A drone's camera cradle tilts between a motor on one side and a bearing on the other. This part is the fixed pin in that bearing. Distances run outward from the bearing's inner face.

- Ball bearing: 8 mm bore, 5 mm wide, inner ring 10.6 mm outside. Its outer ring turns with the cradle, through 124°.
- Next, a brass shim with an 8 mm bore, from 5 to 7 mm.
- Then an aluminium bush, fixed in the gimbal's frame, from 7 to 37 mm. Its bore is 8.02 mm as far as 34.3 mm and narrows to 5.3 mm beyond.
- An M5 lock nut, about 6 mm high, seats on the bush's outer end and must clamp ring, shim and bush solidly.
- Load: about 30 N across the pin at 3 g.
- Inside the cradle, 10 mm is free next to the bearing, with access for a screwdriver.
- 20 a year.

The pin's real work is clamping. With 30 N acting only 4.5 mm outside the bush, bending stress is under 3 MPa, so the bearing's bore decides the diameter: 8 mm.

It is turned from 7075-T6, whose strength helps the M5 thread. The head is 10.5 mm across, just under the inner ring's 10.6, so it presses on that ring and never rubs on the turning one. It is 2.5 mm thick, with a slot 1.6 mm wide and 1.2 mm deep to hold it while the nut is tightened.

The 8 mm shank ends at 33.8 mm, half a millimetre before the bush narrows. The nut therefore pulls on the stack, not on the pin's own shoulder.

From there the M5 end runs to 44 mm, 7 mm past the bush, enough to fill the lock nut.

The part in CadQuery (millimetres):

```python
"""Tilt axle."""

import cadquery as cq

THICK_PLATE = 4
EDGE = 0.3
SIDE_X = 120.5
SIDE_W = 25
IDLER_OUT = 5
IDLER_BEARING = (8, 10.6, 11, 16, 5)
AXLE_HEAD_D, AXLE_HEAD_T, AXLE_THREAD_D, AXLE_THREAD_L, AXLE_SLOT = 10.5, 2.5, 5, 8, (1.6, 1.2)
CHEEK_RIGHT = 103

IDLER_SEAT = SIDE_X + SIDE_W / 2 + IDLER_OUT - 2
AXLE_START = CHEEK_RIGHT - THICK_PLATE
AXLE_STEP = SIDE_X + SIDE_W / 2 - 0.2 - AXLE_START
AXLE_END = IDLER_SEAT - AXLE_START + AXLE_THREAD_L - 1

axle = (
    cq.Workplane("XY", origin=(0, 0, -AXLE_HEAD_T))
    .circle(AXLE_HEAD_D / 2)
    .extrude(AXLE_HEAD_T)
    .faces("<Z").edges().chamfer(EDGE)
    .faces(">Z").workplane()
    .circle(IDLER_BEARING[0] / 2)
    .extrude(AXLE_STEP)
    .faces(">Z").edges().chamfer(EDGE)
    .faces(">Z").workplane()
    .circle(AXLE_THREAD_D / 2)
    .extrude(AXLE_END - AXLE_STEP)
    .faces(">Z").edges().chamfer(0.6)
)

slot = cq.Workplane("XY", origin=(0, 0, -AXLE_HEAD_T)).box(
    AXLE_SLOT[0], 2 * AXLE_HEAD_D, AXLE_SLOT[1], centered=(True, True, False)
)

result = axle.cut(slot)
```
